We need the rear bar of a four-bar prosthetic knee, 300 a year. Datum: its upper pivot, with the lower pivot 56 mm straight below.

Both pivots are fixed 10 mm axles between cheeks 19.2 mm apart. They run in flanged bushes, two to a pivot, 12 mm outside, 4 mm long under a 1 mm flange; the brake's pad reaches the upper axle between them. Around the upper pivot there is room to a radius of 10 mm.

- Extension: a rubber stop presses the front with 3.0 kN, 20 mm down from the datum, measured along a plane 4.5 mm ahead of the pivot that leans 11 degrees forward going down. As the knee bends, the shin's barrel passes about 1 mm ahead of that plane.
- Flexion: another stop meets the back 12 mm down, measured along a plane 8.5 mm behind that leans 10 degrees rearward.
- A 10 mm spring plunger must be pushed down from 15 mm ahead of the lower pivot.
- The link houses a brake for the upper axle: an 8.4 mm pad, disc springs and an M10 × 10 screw, in line, from 5 to 26 mm off the axle's centre. A straight key must reach the screw from below, passing behind the lower pivot.

The lower pivot carries 2.2 kN each step. Low weight matters.

The stop bends this bar at every step, and it should be light, so it is 7075-T6, milled from bar and anodised. It is 17 mm thick: with two 1 mm flanges, 0.1 mm of play remains at each cheek.

The eyes are 17 mm across, bored 12 for the bushes. The front flat runs down into a toe of 5 mm radius for the plunger.

The brake's bore runs from the upper eye downward and 14.5 degrees to the rear: 8.5 mm for the pad, then M10, then a plain 10.2 mm mouth, so that no thread ends in the highly stressed corner below. The boss round it is 32 mm long and backs the link past the stop. Below it the back is cut to 5.5 mm ahead of the bore's axis, which lets drill and key in straight.

That leaves a neck of about 14 × 17 mm. Bending there is 1,080 N × 23 mm = 25 Nm, about 45 MPa, and the corner has a 6 mm radius to ease it.

The model, in OpenSCAD:

```openscad
// Rear link.

$fn = 96;

REAR_LINK_L = 56;
REAR_LINK_LEAN = 10;
REAR_LINK_W = 17;
REAR_LINK_T = 17;
BACK_LEAN = 10;
TOE_ARM = 15;
TOE_R = 5;
TOE_RISE = 5;
PIVOT_D = 10;
PIVOT_PLAY = 0.04;
BUSH_D = 12;
STOP_LEAN = 21;
STOP_SET = 4.5;  // the link's face stands back from its eye, to pass the shin's barrel
PAD_D = 8.4;
PAD_PLAY = 0.1;
PAD_L = 6;
PAD_LEAN = 14.5;
PAD_SCREW = 10;
PAD_THREAD = 13;
// the boss backs the link past the extension stop; a plain mouth keeps the thread out of its root
PAD_BOSS = 32;
PAD_BOSS_R = 6;
PAD_MOUTH_D = 10.2;
CONE_T = 0.4;
CONE_RISE = 0.2;
CONE_PAIRS = 6;
CONE_SQUEEZE = 0.12;
AXLE_D = PIVOT_D - PIVOT_PLAY;
EYE_R = REAR_LINK_W / 2;
CONES_L = CONE_PAIRS * (2 * CONE_T + CONE_RISE - CONE_SQUEEZE);
PAD_THREAD_END = AXLE_D / 2 + PAD_L + CONES_L - 3;
CORNER_R = 3.1;
eps = 0.01;

function polar(radius, angle) = radius * [cos(angle), sin(angle)];

LINK_TOE = [0, -REAR_LINK_L] + polar(TOE_ARM, 180 - TOE_RISE + REAR_LINK_LEAN);

// Rounds the inner corners and leaves the outer ones sharp.
module fillet_inner(r) {
    offset(r = -r) offset(r = r) children();
}

// Two eyes and the toe; the stop's face in front, the brake's boss behind, and under it room for a key.
module rear_link_outline() {
    lean = REAR_LINK_LEAN - STOP_LEAN;
    face = [for (along = [0, REAR_LINK_L]) polar(-STOP_SET, lean) + polar(-along, lean + 90)];
    back = [for (along = [PAD_BOSS, 0]) polar(EYE_R, BACK_LEAN) + polar(-along, BACK_LEAN + 90)];
    web = [0, -REAR_LINK_L] + polar(EYE_R, PAD_LEAN);
    root = web + polar((back[0] - web) * polar(1, 90 + PAD_LEAN), 90 + PAD_LEAN);

    fillet_inner(CORNER_R) {
        fillet_inner(PAD_BOSS_R)
            polygon([face[0], face[1], web, root, back[0], back[1]]);
        for (y = [0, -REAR_LINK_L])
            translate([0, y]) circle(r = EYE_R);
        translate(LINK_TOE) circle(r = TOE_R);
    }
}

module link() {
    linear_extrude(height = REAR_LINK_T, center = true)
        rear_link_outline();
}

module bushes() {
    for (y = [0, -REAR_LINK_L])
        translate([0, y, 0])
            cylinder(d = BUSH_D, h = 2 * REAR_LINK_T, center = true);
}

// Lays the z axis along the pad's axis.
module on_pad_axis() {
    rotate([0, 90, PAD_LEAN - 90]) children();
}

module pad_bore() {
    cylinder(d = PAD_D + PAD_PLAY, h = PAD_BOSS);
}

module pad_thread() {
    translate([0, 0, PAD_THREAD_END])
        cylinder(d = PAD_SCREW, h = PAD_THREAD + eps);
}

module pad_mouth() {
    translate([0, 0, PAD_THREAD_END + PAD_THREAD])
        cylinder(d = PAD_MOUTH_D, h = PAD_BOSS);
}

difference() {
    link();
    bushes();
    on_pad_axis() {
        pad_bore();
        pad_thread();
        pad_mouth();
    }
}
```
